We need the horizontal member of a printer's triangular frame; nine go into each machine, 2,700 a year.

Measure from its mid-length. The corner pieces' end faces stand at ±120 mm. Each corner offers a seat 20 mm high and 20 mm deep, and lies against the beam's inner face from 64.5 mm outward. There an M5 screw enters at 73 mm, and a 6 mm pin stands 5 mm into the beam at 103 mm.

Plates, brackets and cable ties are fixed to its four faces with M3 and M4 screws, at places that differ from beam to beam and may change later. All nine should be interchangeable.

Worst load: somebody lifts the whole machine, 6.9 kg, by the middle of one beam. Allow 90 N, which covers a full reel too. Indoor use; the beam is visible.

Fixings on any face, at places not yet settled, call for a slot along every side. The standard 20 x 20 profile has that and fills the corner's seat, so the beam is a 240 mm length sawn from 6063-T6 and anodised. It has no drilled holes, and therefore no left, right, top or bottom.

The slots are 6.2 mm wide. The 6 mm pin keys into one with 0.2 mm of play, while the M5 screw pulls on a nut behind the 1.6 mm lips.

Lifted at the middle, the beam sees at most 90 × 240/4 = 5,400 N mm. The section modulus is about 680 mm³, so the stress is 8 MPa and the sag about 0.055 mm. The 4.2 mm core hole comes with the profile and isn't used here.

The model, in CadQuery:

```python
"""Beam."""

import math
import cadquery as cq

PROFILE, PROFILE_R, CORE_D = 20, 1.5, 4.2  # standard 20 x 20 profile, slot 6
SLOT_W, SLOT_LIP, SLOT_ROOM, SLOT_DEPTH, SLOT_WEB = 6.2, 1.6, 12, 6.2, 1.5
BEAM_L = 240

half, lip, floor = PROFILE / 2, PROFILE / 2 - SLOT_LIP, PROFILE / 2 - SLOT_DEPTH
web = SLOT_WEB / math.sqrt(2)
side = [
    (SLOT_W / 2, half + 1),
    (SLOT_W / 2, lip),
    (SLOT_ROOM / 2, lip),
    (SLOT_ROOM / 2, SLOT_ROOM / 2 + web),
    (floor - web, floor),
]
slot = (
    cq.Workplane("XY")
    .polyline(side + [(-x, y) for x, y in reversed(side)])
    .close()
    .extrude(BEAM_L / 2, both=True)
)

beam = (
    cq.Workplane("XY")
    .box(PROFILE, PROFILE, BEAM_L)
    .edges("|Z")
    .fillet(PROFILE_R)
    .faces(">Z")
    .workplane()
    .hole(CORE_D)
)
for angle in (0, 90, 180, 270):
    beam = beam.cut(slot.rotate((0, 0, 0), (0, 0, 1), angle))

result = beam
```
